Owners of this mini quadcopter change its cell by hand between flights, so the hatch in the belly will be opened hundreds of times, with a thumb and no tools.

Datum: ground z 0, nose −y, x from the centre line; mm.

- The belly is 1 thick, z 5 to 6. Its opening is 22.3 wide from y −23 to 19.3, with the two front corners cut by 1. A bay 6.3 wide continues to y 23.45.
- Behind the cell, within x ±3.4 and y 19 to 26, there is free height to z 15.
- The door can be pushed in 0.4 past flush.
- The cell weighs 8.3 g. Its underside is at z 7, from y −13.4 to 18.6, and a 1.5 foam pad, 14 wide and 8 long, goes between its middle and the door.
- Before the cell, its plug and socket lie on the door, within x ±6.5 and y −22.3 to −16.1, from z 6 to 9.4. Their leads leave at both ends.
- The cell warms and needs air.

It must stay shut in a 1 m drop. 200,000 a year.

Hundreds of openings without a tool call for a spring, and I mould it into the door, in ABS, so there is nothing to lose.

The front edge has two tongues that reach 1.25 mm behind the belly's rim. The door hooks in there and swings shut. At the back a strip 1 mm thick rises to z 14, turns over and comes down again. This U bends along both legs, so it gives more softly than a single short leg would. Its barb catches 0.8 mm behind the rim with 0.15 mm of play, and the 0.4 mm of overtravel lets it click over. The end of the strip stands 1 mm below the belly as a thumb tab.

The plate is 1.15 mm thick with 0.15 mm of gap at its edges. Its inner face lies at z 6, so the foam is squeezed from 1.5 to 1 mm and keeps the cell from rattling. Ten slots, 7 × 1.4 mm, let air to the cell.

The part in build123d (millimetres):

```python
"""Battery door."""

import functools
from math import radians, tan
from build123d import *

WALL, DRAFT = 1.0, 1.0
KEEL_Z = 5
CELL_Y = 2.6
DOOR_HALF, DOOR_FROM, DOOR_TO, DOOR_PLAY, DOOR_T = 11.15, -23, 19.3, 0.15, 1.15
LATCH_W, LATCH_T, LATCH_GAP, LATCH_H, BARB, BARB_PLAY = 6, 1.0, 2.0, 9, 0.8, 0.15
TONGUE_X, TONGUE_W, TONGUE_L = 8.3, 3, 1.4
VENT_W, VENT_L, VENT_PITCH = 1.4, 7, 3.6
PAD_L = 8
FLOOR_Z = KEEL_Z + WALL
DOOR_Z = FLOOR_Z - DOOR_T
LATCH_END, BARB_Z = DOOR_TO + 2 * LATCH_T + LATCH_GAP, FLOOR_Z + BARB_PLAY


def grown(points, by):
    """A polygon with every side moved outward."""
    sides = list(zip(points, [*points[1:], points[0]]))
    hand = 1 if sum(a[0] * b[1] - a[1] * b[0] for a, b in sides) > 0 else -1
    out = [Vector(b[1] - a[1], a[0] - b[0]).normalized() * hand for a, b in sides]
    return [tuple(Vector(p) + (out[k - 1] + out[k]) * by / (1 + out[k - 1].dot(out[k])))[:2] for k, p in enumerate(points)]


def prism(points, z0, z1, draft=DRAFT, plane=Plane.XY):
    """A polygon at z0 that narrows toward z1 by the draft."""
    far = grown(points, -abs(z1 - z0) * tan(radians(draft)))
    rings = [[plane.from_local_coords((*p, z)) for p in ring] for ring, z in ((points, z0), (far, z1))]
    sides = [[rings[0][k - 1], rings[0][k], rings[1][k], rings[1][k - 1]] for k in range(len(points))]
    return Solid(Shell([Face(Wire.make_polygon(corners)) for corners in (*rings, *sides)])).fix()


def slab(x0, x1, y0, y1, z0, z1, draft=DRAFT):
    return prism([(x0, y0), (x1, y0), (x1, y1), (x0, y1)], z0, z1, draft)


@functools.cache
def make_door():
    """Two tongues in front and a U-shaped spring latch behind."""
    half, front, rear = DOOR_HALF - DOOR_PLAY, DOOR_FROM + DOOR_PLAY, DOOR_TO - DOOR_PLAY
    top, leg = KEEL_Z + LATCH_H, LATCH_END - LATCH_T
    with BuildPart() as door:
        with BuildSketch(Plane.XY.offset(DOOR_Z)) as plate:
            with Locations((0, (front + rear) / 2)):
                Rectangle(2 * half, rear - front)
            chamfer(plate.vertices().group_by(Axis.Y)[0], 1)
            with Locations((0, CELL_Y)), GridLocations(VENT_PITCH, PAD_L + VENT_L + 3, 5, 2):
                SlotOverall(VENT_L, VENT_W, rotation=90, mode=Mode.SUBTRACT)
        extrude(amount=DOOR_T)
        for x in (-TONGUE_X, TONGUE_X):
            with BuildSketch(Plane.YZ.offset(x)):
                Polygon((front - TONGUE_L, FLOOR_Z + 0.05), (front, FLOOR_Z + 0.05), (front, FLOOR_Z), (front + 2, FLOOR_Z), (front + 1, FLOOR_Z + 1.2), (front - TONGUE_L, FLOOR_Z + 1.2), align=None)
            extrude(amount=TONGUE_W / 2, both=True)
        # The latch: up, over and down again to a barb and a thumb tab
        outside = [(rear - 0.1, DOOR_Z), (rear + 0.05, top), (LATCH_END - 0.9, top), (LATCH_END, KEEL_Z - 1), (leg, KEEL_Z - 1), (leg - 0.85, top - LATCH_T), (rear + LATCH_T + 0.05, top - LATCH_T), (rear + LATCH_T - 0.1, DOOR_Z)]
        with BuildSketch(Plane.YZ) as spring:
            Polygon(*outside[::-1], align=None)
            fillet(spring.vertices().group_by(Axis.Y)[-1], 1.2)
            fillet(spring.vertices().filter_by_position(Axis.Y, top - LATCH_T - 0.01, top - LATCH_T + 0.01), 0.5)
            Polygon((leg + 0.3, BARB_Z), (LATCH_END + DOOR_PLAY + BARB, BARB_Z), (LATCH_END + DOOR_PLAY + BARB, BARB_Z + 0.3), (leg + 0.1, BARB_Z + 3.6), align=None)
        latch = extrude(amount=LATCH_W / 2, both=True, mode=Mode.PRIVATE)
        add(latch & slab(-LATCH_W / 2, LATCH_W / 2, rear - 1, LATCH_END + 2, KEEL_Z - 1, top + 1, 0.7))
    return door.part


result = make_door()
```
